This is the front half of a tilting camera housing on a toy drone, made 200,000 times a year and knocked whenever the craft runs into something. It meets the rear half in the plane of the tilt axis, on an outline of 18.4 × 10.6 mm, and two 1.4 mm screws come through at x ±5.9 and reach 3.2 mm past that plane. Inside goes a camera with a base 8 mm square and 2.5 mm thick, then a 6.6 mm barrel up to 5.5 mm and a 5.4 mm lens up to 7 mm from its back; outside, fixed 3 mm pins enter both ends of the axis up to 7.6 mm from the middle, and a fixed stop rib 5.33 mm above the axis, 4.9 to 6.1 mm ahead, marks the level position.

The half must centre the lens, shelter it and turn on the pins. I mould it in ABS with 1.2 mm walls, 7.5 mm deep. The lens looks through a 5.6 mm hole and ends 0.3 mm behind the outer rim, so the rim touches first.

Two short ribs beside the barrel form the seat for the camera's base, where it is glued. Posts on either side of the camera hold it sideways and take the screws in 1.1 mm pilots.

Each end has half of a 3.16 mm bore, open at the parting face. The housing can then close round fixed pins, and the mould needs no slides. The flat top lies about 0.08 mm under the stop rib: 0.03 mm at the parting face, and the rest from the 0.6° draft. With the bores centred on the pins, it touches the rib within 1° of level; their 0.08 mm of play all round can make that about 1.6°.

The part in build123d (millimetres):

```python
"""Camera front. The tilt axis is the x axis, the parting face is z = 0, the lens looks along +z and the top is toward +y."""

import math
from build123d import *

STOUT = 1.2
DRAFT = 1.0
RIB_DRAFT = 0.6
INSIDE_R = 0.3  # inside, where the front wall meets the sides
SMALL_PILOT = 1.1
CAM_W = 18.4
CAM_H = 10.6
CAM_FRONT = 7.5
CAM_SCREW_X = 5.9
PIN_D = 3
MODULE_W, MODULE_BASE, LENS_D, MODULE_L = 8, 2.5, 5.4, 7
MODULE_Z = CAM_FRONT - 0.3 - MODULE_L


def tan(degrees):
    return math.tan(math.radians(degrees))


def both(*points):
    """Each point, and its twin on the other side."""
    return [(s * p[0], *p[1:]) for p in points for s in (1, -1)]


def oblong(x0, x1, y0, y1):
    return [(x0, y0), (x1, y0), (x1, y1), (x0, y1)]


def shrunk(points, by):
    """An anticlockwise polygon with every side moved inward."""
    moved = []
    for before, p, after in zip(points[-1:] + points[:-1], points, points[1:] + points[:1]):
        m, n = ((Vector(*b) - Vector(*a)).normalized().rotate(Axis.Z, 90) for a, b in ((before, p), (p, after)))
        q = Vector(*p) + (m + n) * (by / (1 + m.dot(n)))
        moved.append((q.X, q.Y))
    return moved


def outline(points, z=0, r=0, inset=0):
    face = Face(Wire.make_polygon([(x, y, z) for x, y in shrunk(points, inset)]))
    return face.fillet_2d(max(r - inset, 0.2), face.vertices()) if r else face


def block(points, z0, z1, r=0, inset=0, draft=DRAFT):
    """An outline at z0, drafted toward z1."""
    lean = abs(z1 - z0) * tan(draft)
    return Solid.make_loft([outline(points, z, r, i).outer_wire() for z, i in ((z0, inset), (z1, inset + lean))], ruled=True)


def rib(x0, x1, y0, y1, root, tip, draft=RIB_DRAFT):
    """A rib of these sizes at its tip, thicker toward its root."""
    return block(oblong(min(x0, x1), max(x0, x1), y0, y1), tip, root, draft=-draft)


def boss(at, root, tip, d, draft=RIB_DRAFT):
    """A round boss or core pin along z, of diameter d at its tip."""
    plane = Plane((*at, tip), z_dir=(0, 0, root - tip))
    if not draft:
        return Solid.make_cylinder(d / 2, abs(root - tip), plane)
    return Solid.make_cone(d / 2, d / 2 + abs(root - tip) * tan(draft), abs(root - tip), plane)


def pin(at, z0, z1, d):
    return boss(at, z0, z1, d, 0)


def pilot(at, mouth, floor, d):
    """A drafted hole for a tapping screw, cored down to the wall."""
    return boss(at, mouth, floor, d + 0.05 - 2 * abs(mouth - floor) * tan(RIB_DRAFT))


def eased(core, end, r=INSIDE_R):
    """A core with the edges of its lower (0) or upper (-1) end rounded."""
    return core.fillet(r, core.edges().group_by(Axis.Z)[end])


def pair(shape):
    """A feature of the left side, and its mirror image."""
    return [shape, shape.mirror(Plane.YZ)]


CAM_OUTLINE = oblong(-CAM_W / 2, CAM_W / 2, -CAM_H / 2, CAM_H / 2)
CAM_SCREWS = both((CAM_SCREW_X, 0))


def camera_body(depth, inset=0.0):
    body = block(CAM_OUTLINE, 0, depth - math.copysign(inset, depth), 2, inset, RIB_DRAFT)
    end = -1 if depth > 0 else 0
    return eased(body, end) if inset else body.chamfer(0.5, None, body.edges().group_by(Axis.Z)[end])


def trunnion_seats():
    return pair(Solid.make_cylinder(PIN_D / 2 + 0.08, 3, Plane((CAM_W / 2 - 1.7, 0, 0), z_dir=(1, 0, 0))))


def camera_posts(root):
    """The screws' posts, which also flank the module."""
    inner, neck, wall = MODULE_W / 2 + 0.15, CAM_W / 2 - 1.8, CAM_W / 2 - 0.6
    half = [(inner, 1.7), (neck - 0.9, 1.7), (neck, 1), (wall, 1)]
    return pair(block([(x, -y) for x, y in half] + half[::-1], 0, root, draft=-RIB_DRAFT))


with BuildPart() as front:
    add(camera_body(CAM_FRONT))
    add(camera_body(CAM_FRONT - 0.2, STOUT), mode=Mode.SUBTRACT)
    add(camera_posts(CAM_FRONT - 0.6))
    add(pair(rib(LENS_D / 2 + 0.75, MODULE_W / 2 + 0.4, -1.5, 1.5, CAM_FRONT - 0.6, MODULE_Z + MODULE_BASE)))  # the module's seat
    add([*trunnion_seats(), *[pilot(p, -0.1, CAM_FRONT - 1.4, SMALL_PILOT) for p in CAM_SCREWS],
         pin((0, 0), 0, CAM_FRONT, LENS_D + 0.2)], mode=Mode.SUBTRACT)
    extrude(outline(CAM_OUTLINE, CAM_FRONT - 0.2, 2.2, 1.3), 1, mode=Mode.SUBTRACT)

result = front.part
```
